An electrical cabinet on a wet-working grinder needs a rim for its door to close on. The cabinet's mouth is a rectangle 408 mm wide and 440 mm high inside, between welded steel plates, and the rim's outer face is flush with its upper and lower edges. The plates at the sides run on at least 8 mm past that face.

Measured from the middle of the mouth, the devices on the back wall reach 176 mm to each side, 193 mm up and 192 mm down. They have to come straight out for repair.

The door carries a ring of closed-cell foam, 18 mm wide at the sides and 24 mm above and below, 5 mm thick and squeezed to 3.5 mm. Eight M6 screws hold the door: at x -190, 0 and 190 mm on the lines 209 mm above and below the middle, and at x -190 and 190 mm on the middle line. They are undone often. Slurry and hose water must stay out. Yearly need: 150.

The foam seals only on a flat, continuous face, so the rim is one ring cut from plate, not four strips with joints at the corners. It is laser-cut from 6 mm S235, which welds to the cabinet, and coated with it.

The outside is 408 × 440 mm, to fill the mouth. The opening is 360 × 392 mm. That leaves 4 mm beside the widest equipment and 3 mm above the highest, and a land 24 mm wide all round for the foam.

The eight M6 threads are cut in the plate. Its 6 mm gives them one diameter of engagement, so no nuts are needed inside the cabinet. The side holes lie 10 mm from the opening's edge and 14 mm from the outside.

The threads go right through the plate, and the foam doesn't close them: water that creeps under a bare screw head can follow the screw into the cabinet, at eight places. So each screw gets an M6 bonded sealing washer, 1 mm thick, under its head. The screws are M6 × 16: past the washer, the door's 2 mm sheet and the 3.5 mm of foam, 9.5 mm is left. That fills the 6 mm of thread and ends 3.5 mm behind the rim, out of the equipment's way. An M6 × 12 would fill only 5.5 mm.

The model, in CadQuery:

```python
"""Door frame. The middle of the mouth is at x 0, z 675. z is up, and the outer face, at y 890, looks toward +y."""

import cadquery as cq

INNER = 204
CABINET_Y1 = 890
CABINET_Z0 = 450
CABINET_Z1 = 900
CABINET_T = 5
DOOR_LAND = 24
DOOR_FRAME_T = 6
DOOR_SCREW_X = 190

door_screws = [(x, z) for x in (-DOOR_SCREW_X, 0, DOOR_SCREW_X) for z in (466, 675, 884) if (x, z) != (0, 675)]
t = DOOR_FRAME_T
less = 0
hole = 6

middle, half = (CABINET_Z0 + CABINET_Z1) / 2, (CABINET_Z1 - CABINET_Z0) / 2 - CABINET_T

frame = (
    cq.Workplane("XZ", origin=(0, CABINET_Y1, middle))
    .rect(2 * (INNER - less), 2 * half)
    .extrude(t)
    .edges("|Y")
    .fillet(3)
)
mouth = (
    cq.Workplane("XZ", origin=(0, CABINET_Y1, middle))
    .rect(2 * (INNER - DOOR_LAND), 2 * (half - DOOR_LAND))
    .extrude(t)
    .edges("|Y")
    .fillet(8)
)
# M6, right through; a sealing washer under each screw's head keeps the water out
screw_holes = (
    cq.Workplane("XZ", origin=(0, CABINET_Y1, 0))
    .pushPoints(door_screws)
    .circle(hole / 2)
    .extrude(t)
)

result = frame.cut(mouth).cut(screw_holes)
```
